- Carries a nodding robot head and its servo on a turning spindle.
- Datum: the tilt axis at the head's middle; x rearward.
- Spindle flange 98 mm below: M4 screws at x ±8, y ±22; 4 mm dowels at y ±22. Its 20 mm cable bore is centred at x = 5; leads come up with plugs on.
- Servo: 34 wide, 28.5 deep, 46.5 high, centred 12 below the axis; M2.5 threads in its left side at x ±10, 19 and 31 below. Its 23 mm horn turns on the axis, to the left.
- Left, 24 mm out: bearing bracket, M4 screws at x ±8, 42 below; 4 mm dowels 24 and 50 below.
- Right, 24 mm out: M6 idler screw on the axis; 5 mm stop pins at x ±10, 22.4 below.
- The head's throat edge swings to 12 mm ahead of the axis, 73 to 77 below.
- Load: 165 N at either bearing. 60 a year.

Servo, both bearings and spindle must line up, so I mill one block of aluminium 6061 instead of joining plates. The outline is the same through its 30 mm depth: two set-ups cut it, and a jig places the holes.

The pocket takes the servo's 34 mm with 0.5 mm to spare, and leaves about 23 mm under it for leads. The left cheek stops 13 mm below the axis, clear of the horn. The right one rises past the axis to hold the idler screw.

That cheek is 6.5 mm thick. With 165 N fore and aft, 58 mm above the pocket's floor, it sees 165 x 58 x 6/(6.5 x 30²) = 10 MPa.

A 20 mm channel over the spindle's bore is open to the rear, so wired plugs are laid in, not threaded through. A 4 mm notch in front clears the throat's edge. The foot widens to 56 mm for screws and dowels.

The part in CadQuery (millimetres):

```python
"""Yoke. Its origin lies on the tilt axis."""

import math
import cadquery as cq


def sin(degrees):
    return math.sin(math.radians(degrees))


def cos(degrees):
    return math.cos(math.radians(degrees))


CLEAR = {2.5: 2.9, 3: 3.4, 4: 4.5, 5: 5.5, 6: 6.6, 8: 9, 12: 13}
PIN_FIT = 0.03  # pressed dowels and bushes
SIDES = (-1, 1)  # left, right
TILT_STOP = 17
TILT_AHEAD = 5
FRAME_H = 32
YOKE_T, YOKE_HALF, YOKE_FOOT, YOKE_H, YOKE_FLOOR = 30, 24, (28, 12), 98, -58
YOKE_SCREWS, YOKE_TAP, YOKE_DOWEL_Y, YOKE_DOWEL_HOLE, YOKE_TOP = (16, 44), 10, 22, (4.1, 10), 10
YOKE_NOTCH = (14, 4)
YOKE_NOTCH_Z = -75
SERVO_HALF = 17
SERVO_HOLES = [(x, z) for x in (-10, 10) for z in (-19, -31)]
PIN_D = 4
STOP_PIN_D = 5
STOP_PIN_X = 10
TILT_SCREWS = [(x, -42) for x in (-8, 8)]
TILT_DOWELS = (-24, -50)
CHEEK_TOP = -13
STOP_PIN_Z = -(FRAME_H / 2 + STOP_PIN_D / 2 + STOP_PIN_X * sin(TILT_STOP)) / cos(TILT_STOP)
SPINDLE_BORE = 20

YOKE_UNDER = cq.Workplane("XY", origin=(0, 0, -YOKE_H))
HORN_FACE = cq.Workplane("XZ", origin=(0, -YOKE_HALF, 0))
IDLER_FACE = cq.Workplane("XZ", origin=(0, YOKE_HALF, 0))
TILT_PINS = [(0, z) for z in TILT_DOWELS]
STOP_PINS = [(s * STOP_PIN_X, STOP_PIN_Z) for s in SIDES]


def yoke_blank():
    """A foot, a short cheek for the servo and a long one for the idler."""
    foot, waist, servo = -YOKE_H, YOKE_FOOT[1] - YOKE_H, SERVO_HALF
    return (
        cq.Workplane("YZ")
        .polyline([
            (-YOKE_FOOT[0], foot), (YOKE_FOOT[0], foot), (YOKE_FOOT[0], waist), (YOKE_HALF, waist + 4),
            (YOKE_HALF, YOKE_TOP), (servo + 0.5, YOKE_TOP), (servo + 0.5, YOKE_FLOOR),
            (-servo, YOKE_FLOOR), (-servo, CHEEK_TOP), (-YOKE_HALF, CHEEK_TOP),
            (-YOKE_HALF, waist + 4), (-YOKE_FOOT[0], waist),
        ])
        .close()
        .extrude(YOKE_T / 2, both=True)
        .edges("|X")
        .filter(lambda e: abs(e.Center().z - YOKE_FLOOR) < 0.1 or abs(e.Center().z - waist - 4) < 0.1)
        .fillet(7)
    )


cheek = YOKE_HALF - SERVO_HALF

# the leads, plugs and all, are laid in from behind
lead_slot = cq.Workplane("XY", origin=(TILT_AHEAD - SPINDLE_BORE / 2, 0, -YOKE_H)).box(
    YOKE_T, SPINDLE_BORE, YOKE_H + YOKE_FLOOR + 1, centered=(False, True, False)
)
# room for the throat's front edge
notch = cq.Workplane("XY", origin=(YOKE_NOTCH[1] - YOKE_T, 0, YOKE_NOTCH_Z)).box(
    YOKE_T, 2 * YOKE_FOOT[0], YOKE_NOTCH[0]
)

yoke = (
    yoke_blank()
    .cut(YOKE_UNDER.rarray(*YOKE_SCREWS, 2, 2).circle(4 / 2).extrude(YOKE_TAP))
    .cut(
        YOKE_UNDER.pushPoints([(0, -YOKE_DOWEL_Y), (0, YOKE_DOWEL_Y)])
        .circle(YOKE_DOWEL_HOLE[0] / 2)
        .extrude(YOKE_DOWEL_HOLE[1])
    )
    .cut(lead_slot)
    .cut(notch)
    .cut(HORN_FACE.pushPoints(SERVO_HOLES).circle(CLEAR[2.5] / 2).extrude(-cheek))
    .cut(IDLER_FACE.pushPoints(STOP_PINS).circle((STOP_PIN_D - PIN_FIT) / 2).extrude(cheek))
    .cut(IDLER_FACE.circle(6 / 2).extrude(cheek))
    .cut(HORN_FACE.pushPoints(TILT_SCREWS).circle(4 / 2).extrude(-cheek))
    .cut(HORN_FACE.pushPoints(TILT_PINS).circle((PIN_D - PIN_FIT) / 2).extrude(-cheek))
)

result = yoke
```
